On a transceiver's circuit board, four 850 nm lasers in a row at 0.25 mm pitch, centred at y = −1, and four photodiodes at y = +1 face upwards with their tops at z = 0.25 (board top z = 0, device rows at x = 0). This part couples them to fibres at the same y positions in an MT ferrule, 6.4 x 2.5 with 0.7 holes at 4.6 pitch, whose face stands at x = 2.4 with its axis at z = 1.95, and it covers the devices and their chips, which fill x = −2.35 to 0.55 and y = ±3, against dust. A spring clip with windows 2.1 long and 1.8 high, their front edges at x = 0.6 and y = ±5, must hook onto it and pull with about 5 N; it works up to 85 °C, and we need 200,000 a year.

The light has to turn through a right angle within 2 mm of height, so one clear moulding does the turning, focusing and locating. PPSU stands the heat.

- A well in the top has a 45° rear face. At an index of 1.64 total reflection starts at 37.6°, so the face needs no coating.
- Each channel has a lenslet of 0.25 radius above its device and another facing its fibre. The focal length is 0.25/0.64 = 0.39, and both gaps are set to that.
- The fibre-side lenslets sit in a recess, so the ferrule can rest on the flat face round it.
- Two posts, 0.698 across and 1.5 long, enter the ferrule's holes.
- A chamber 0.67 high clears the devices. Its side walls are 1.1 and its roof 1.0, close to even for moulding, but the solid between mirror and ferrule is about 2 thick. It cools last, so the mould must be gated at that end and hold its pressure long, or the mirror sinks.
- Barbs 0.6 proud slope towards the ferrule, so the clip slides on and then catches on their square front.

The part in FreeCAD (millimetres):

```python
"""Lens block. Turns eight beams between the dies and the fibres. Its posts fit an MT ferrule: 0.7 at 4.6.
The brief's x = 0 and z = 0 lie at x = 39.6 and z = 3.25 here."""

import math
import FreeCAD as App
import Part
from FreeCAD import Vector

CARD_Z = 2.25
CARD_T = 1.0
DRAFT, CORE_DRAFT, EDGE_R, ROOM_R = 1, 3, 0.4, 0.8
PLAY = 0.1
CLEAR = 0.3
PAST = 1
BREAK = 0.2
BOARD_TOP = CARD_Z + CARD_T
ARRAY = (0.3, 1, 0.15)
SUBMOUNT = (0.8, 1.6, 0.1)
LENS_X, LENS_END, LENS_W, LENS_WALL, LENS_FLOOR, LENS_R = 35.2, 42, 9.8, 1.1, 1, 0.5
AXIS_Z, MIRROR_X, FIBRE_PITCH, ARRAY_Y = 5.2, 39.6, 0.25, 1
CHANNELS = [side * (ARRAY_Y + (k - 1.5) * FIBRE_PITCH) for side in (1, -1) for k in range(4)]  # places 1 to 4 and 9 to 12 of the ferrule
LENSLET_R, LENSLET_SAG, INDEX = 0.25, 0.03, 1.64
STAND_OFF = LENSLET_R / (INDEX - 1) + LENSLET_SAG
LENS_ROOM, LENS_RECESS = SUBMOUNT[2] + ARRAY[2] + STAND_OFF, (STAND_OFF, 3.4, 1)
BARB_X, BARB_L, BARB_W, BARB_H, BARB_LAND = 40.2, 1.6, 0.6, 1.4, 0.3
MT_H = 2.5
MT_PITCH = 4.6
PIN_D, PIN_L = 0.698, 1.5  # MT guide pin, IEC 61754-5
SIDES = (1, -1)


def lean(height, angle=DRAFT):
    return height * math.tan(math.radians(angle))


def rounded(x0, x1, width, z, radius):
    """The outline of a rectangle at z with rounded corners."""
    xa, xb, yb = x0 + radius, x1 - radius, width / 2 - radius
    centres = [(xb, yb), (xa, yb), (xa, -yb), (xb, -yb)]
    arcs = [
        Part.makeCircle(radius, Vector(cx, cy, z), Vector(0, 0, 1), 90 * k, 90 * (k + 1))
        for k, (cx, cy) in enumerate(centres)
    ]
    edges = []
    for arc, following in zip(arcs, arcs[1:] + arcs[:1]):
        start = arc.valueAt(arc.LastParameter)
        end = following.valueAt(following.FirstParameter)
        edges += [arc, Part.makeLine(start, end)]
    return Part.Wire(edges)


def drafted(x0, x1, width, z0, z1, draft, radius, floor=0):
    """A rectangle at z0, drawn to z1 and narrowing on the way; radius rounds its corners, floor the edges at z1."""
    inset = lean(abs(z1 - z0), draft)
    start = rounded(x0, x1, width, z0, radius)
    end = rounded(x0 + inset, x1 - inset, width - 2 * inset, z1, radius - inset)
    solid = Part.makeLoft([start, end], True, True)
    if floor:
        solid = solid.makeFillet(floor, [e for e in solid.Edges if abs(e.CenterOfMass.z - z1) < 1e-5])
    return solid


def lens_hollows():
    """The room for the dies underneath, and the well on top whose rear face is the 45 degree mirror."""
    width, top, floor = LENS_W - 2 * LENS_WALL, AXIS_Z + MT_H / 2, BOARD_TOP + LENS_ROOM + LENS_FLOOR
    room = drafted(LENS_X + LENS_WALL, LENS_END - STAND_OFF - LENS_WALL, width, BOARD_TOP, BOARD_TOP + LENS_ROOM, CORE_DRAFT, LENS_R, CLEAR)
    profile = [(LENS_X, floor), (MIRROR_X + floor - AXIS_Z, floor), (MIRROR_X + top - AXIS_Z, top), (LENS_X, top), (LENS_X, floor)]
    mirror = Part.Face(Part.makePolygon([Vector(px, -LENS_W / 2, pz) for px, pz in profile])).extrude(Vector(0, LENS_W, 0))
    well = drafted(LENS_X + LENS_WALL, LENS_END, width, top, floor, CORE_DRAFT, ROOM_R, EDGE_R).common(mirror)
    return room, well


y = LENS_W / 2
lower, upper = [
    drafted(LENS_X, LENS_END + PAST, LENS_W, AXIS_Z, z, DRAFT, LENS_R)
    for z in (BOARD_TOP, AXIS_Z + MT_H / 2)
]
beyond = Part.makeBox(2 * PAST, 2 * LENS_W, 2 * LENS_W, Vector(LENS_END, -LENS_W, AXIS_Z - LENS_W))
room, well = lens_hollows()
lens = lower.fuse(upper).cut(beyond).cut(room).cut(well).removeSplitter()

outline = [(BARB_X, y - PLAY), (BARB_X, y + BARB_W), (BARB_X + BARB_LAND, y + BARB_W), (BARB_X + BARB_L, y), (BARB_X + BARB_L, y - PLAY), (BARB_X, y - PLAY)]
barb = Part.Face(Part.makePolygon([Vector(px, py, AXIS_Z - BARB_H / 2) for px, py in outline])).extrude(Vector(0, 0, BARB_H))
lens = lens.fuse(barb).fuse(barb.mirror(Vector(0, 0, 0), Vector(0, 1, 0)))

recess = Part.makeBox(*LENS_RECESS, Vector(LENS_END - STAND_OFF, -LENS_RECESS[1] / 2, AXIS_Z - LENS_RECESS[2] / 2))
lens = lens.cut(recess)

# Each lenslet is the cap of a sphere whose centre lies inside the block
cap_angle = math.degrees(math.asin(1 - LENSLET_SAG / LENSLET_R))
depth = LENSLET_R - LENSLET_SAG
fibre_lenslets = [
    Part.makeSphere(LENSLET_R, Vector(LENS_END - STAND_OFF - depth, lane, AXIS_Z), Vector(1, 0, 0), cap_angle, 90, 360)
    for lane in CHANNELS
]
die_lenslets = [
    Part.makeSphere(LENSLET_R, Vector(MIRROR_X, lane, BOARD_TOP + LENS_ROOM + depth), Vector(0, 0, -1), cap_angle, 90, 360)
    for lane in CHANNELS
]
lens = lens.multiFuse(fibre_lenslets + die_lenslets)

post = Part.makeCylinder(PIN_D / 2, PIN_L - BREAK, Vector(0, 0, 0), Vector(1, 0, 0)).fuse(
    Part.makeCone(PIN_D / 2, PIN_D / 2 - PLAY, BREAK, Vector(PIN_L - BREAK, 0, 0), Vector(1, 0, 0))
)
for side in SIDES:
    lens = lens.fuse(post.translated(Vector(LENS_END, side * MT_PITCH / 2, AXIS_Z)))

result = lens.removeSplitter()
Part.show(result)
```
